- Closes the slot above or below a suspension arm where it passes into a robot's body; two per arm, 1,200 a year.
- Datum: the arm's mid-thickness at pivot height; x outward, y away from the pivot's level.
- Arm: 8 mm thick, x −4 to 4, with 0.1 mm of side float. It swings 7° up and 2.6° down.
- Walls: inner at x −10, outer at x 5.9. End wall at y 22.
- Along the arm the slot lies 16 to 22 mm from the pivot. There the arm's edge is a drum of 22.5 mm radius about the pivot.
- A pivot block's flat face, 16 mm from the pivot, can hold the piece.
- Spray and grit, IP53; the arm must move freely.

Soft foam can follow a moving arm with little drag, and a flat shape can be die cut from 6 mm sheet. It is glued to the pivot block's face.

The piece is a U that straddles the arm. The inner leg is 9 mm wide in a gap of 6, and the outer leg 2.9 mm in a gap of 1.9, so both are squeezed by a third. If the arm floats 0.1 mm outward, the inner leg is still squeezed by 32%.

The length is 23.9 mm in a space of 22, which presses the end against its wall. The notch is 13.2 mm deep, and its floor presses on the drum on the side nearer the pivot. Since the drum is round about the pivot, that squeeze stays the same through the swing. Upper and lower pieces meet at pivot height.

CAD program (FreeCAD, mm):

```python
"""Arm wiper."""

import FreeCAD as App
import Part
from FreeCAD import Vector

WHEEL_R = 49
AXLE_Z = WHEEL_R
SIDE = 97.5
WALL = 2.2
BOTTOM = 24
ARCH_X = 84.5
ARM_X = 90
ARM_T = 8
SEAL_T = 4
SEAL_X = ARCH_X - SEAL_T
WIPER_T = 6  # two foam halves round the arm, which meet at the pivot's height
WIPER_GROOVE = 0.6
WIPER_BACK = SEAL_X - 0.5
WIPER_INNER, WIPER_OUTER = (1.1, 1.9), (0.7, 0.3)  # each leg's oversize at its backing and at the arm: 9 in 6, and 2.9 in 1.9
WIPER_NOTCH, WIPER_OVER = 13.2, 1.9  # depth of the notch, which presses on the arm's drum; oversize at the end
FLOOR_T = 3
FLOOR = BOTTOM + FLOOR_T


def rounded(x, y, width, length, r, far_r):
    """A block with upright edges of radius r, and far_r at its +x +y corner."""
    block = Part.makeBox(width, length, WIPER_T, Vector(x, y, 0))
    far = Vector(x + width, y + length, WIPER_T / 2)
    upright = [e for e in block.Edges if abs(e.CenterOfMass.z - WIPER_T / 2) < 0.01]
    block = block.makeFillet(r, [e for e in upright if e.CenterOfMass.distanceToPoint(far) > 0.01])
    return block.makeFillet(far_r, [e for e in block.Edges if e.CenterOfMass.distanceToPoint(far) < 0.01])


inner, outer = WIPER_BACK - WIPER_INNER[0] - ARM_X, SIDE - WALL + WIPER_GROOVE + WIPER_OUTER[0] - ARM_X
height, notch = AXLE_Z - FLOOR + WIPER_OVER, ARM_T - WIPER_INNER[1] - WIPER_OUTER[1]
notch_x = (WIPER_INNER[1] - WIPER_OUTER[1]) / 2

body = rounded(inner, 0, outer - inner, height, 0.5, 1.5)
slot = rounded(notch_x - notch / 2, -WIPER_NOTCH, notch, 2 * WIPER_NOTCH, 0.5, 0.5)

result = body.cut(slot).removeSplitter()
Part.show(result)
```
